- Guides a small roller that keeps a spring follower from being pushed sideways by a cam, and spaces a shaft from a spring tube.
- Datum: hip axis, Y along the tube, Z outward.
- Roller: 16 mm across, 5 wide, z 10 to 15; its centre runs from y 24 to y 38. Side push up to 220 N at y 37.5, to one side in left-hand units and to the other in right-hand ones.
- Shaft flange seats at z 10, the tube's flat at z 16. An 8 mm pilot on the axis and two M3 screws at y ±10.6 pass from one to the other.
- The plastic housing round it takes its torque on the flanks.
- Room: y −20 to 45, 28 mm wide, except beside the pilot: there the housing holds two M3 inserts at x ±10.6, y 0, z 10 to 14, 5.5 mm across their flanges.
- Grease and some dust.
- 6,000 needed a year.

The piece has two jobs: a metal spacer that won't creep under the screws, and a fork that the roller runs in. Both need flat, parallel faces, so it is milled from flat bar, 6 mm thick, with outline, slot and holes cut in one set-up.

The slot is 16.08 mm wide. The 0.08 mm lets the roller touch one side and turn, yet keeps the knock small when the push comes on. The slot's straight sides begin at y 23 and it is open at y 42, beyond the roller's last centre.

The fork is 25 mm wide, which leaves prongs of 4.46 mm. At full lift each may carry 220 N at 14.5 mm from its root: 3,190 / (6 × 4.46² / 6) = about 160 MPa. Aluminium 7075-T6 takes that with a wide margin.

The tail narrows to 11 mm round the pilot, to pass between the housing's two inserts with about 2 mm of plastic left beside each. Its flanks and the flare give the housing something to grip.

The model, in CadQuery:

```python
"""Roller track."""

from math import asin, atan2, cos, degrees, hypot, radians, sin
import cadquery as cq

M3_CLEAR = 3.4
FLANGE_SCREW_R = 10.6
PILOT_D = 8
SIDE_D = 16
TRACK_T, TRACK_W, TRACK_TAIL_W, TRACK_PLAY = 6, 25, 11, 0.08
TRACK_LOW, TRACK_HIGH, TRACK_ROOT = -14, 42, 23
TRACK_FLARE_FROM, TRACK_FLARE_TO, TRACK_FLARE_R, TRACK_TIP_R = 5.5, 21, 6, 1.5
HUB_TOP = 14
HUB_WALL = 2.5
FACE_WALL = 1.5
WEB_TOP = HUB_TOP - FACE_WALL
WEB_LOW = WEB_TOP - HUB_WALL


def chain(circles):
    """The arcs (x, y, r, heading, turn) of a closed line that runs round circles (x, y, r) in turn, to the left
    where r is positive."""
    def heading(a, b):
        return degrees(atan2(b[1] - a[1], b[0] - a[0]) - asin((b[2] - a[2]) / hypot(b[0] - a[0], b[1] - a[1])))

    between = [heading(a, b) for a, b in zip(circles, circles[1:])]
    last = heading(circles[-1], circles[0])
    return [(x, y, r, a, (b - a) % 360 if r > 0 else -((a - b) % 360))
            for (x, y, r), a, b in zip(circles, [last, *between], [*between, last])]


def arc_points(arc):
    """Start, middle and end of an arc of a chain."""
    x, y, r, heading, turn = arc
    angles = [radians(heading + turn * k / 2 - 90) for k in range(3)]
    return [(x + r * cos(a), y + r * sin(a)) for a in angles]


def rounded_outline(workplane, circles):
    arcs = [arc_points(arc) for arc in chain(circles)]
    outline = workplane.moveTo(*arcs[-1][2])
    for start, middle, end in arcs:
        outline = outline.lineTo(*start).threePointArc(middle, end)
    return outline.close()


TUBE_SCREWS = [(0, k * FLANGE_SCREW_R) for k in (1, -1)]


def track_circles():
    """The circles that the track's outline runs round."""
    tail, side, slot = TRACK_TAIL_W / 2, TRACK_W / 2, (SIDE_D + TRACK_PLAY) / 2
    half = [
        (tail + TRACK_FLARE_R, TRACK_FLARE_FROM, -TRACK_FLARE_R),
        (side - TRACK_FLARE_R, TRACK_FLARE_TO, TRACK_FLARE_R),
        (side - TRACK_TIP_R, TRACK_HIGH - TRACK_TIP_R, TRACK_TIP_R),
        (slot + TRACK_TIP_R, TRACK_HIGH - TRACK_TIP_R, TRACK_TIP_R),
    ]
    return [(0, TRACK_LOW + tail, tail), *half, (0, TRACK_ROOT, -slot), *[(-x, y, r) for x, y, r in reversed(half)]]


result = (
    rounded_outline(cq.Workplane("XY").workplane(offset=WEB_LOW), track_circles())
    .pushPoints([(0, 0)])
    .circle(PILOT_D / 2)
    .pushPoints(TUBE_SCREWS)
    .circle(M3_CLEAR / 2)
    .extrude(TRACK_T)
)
```
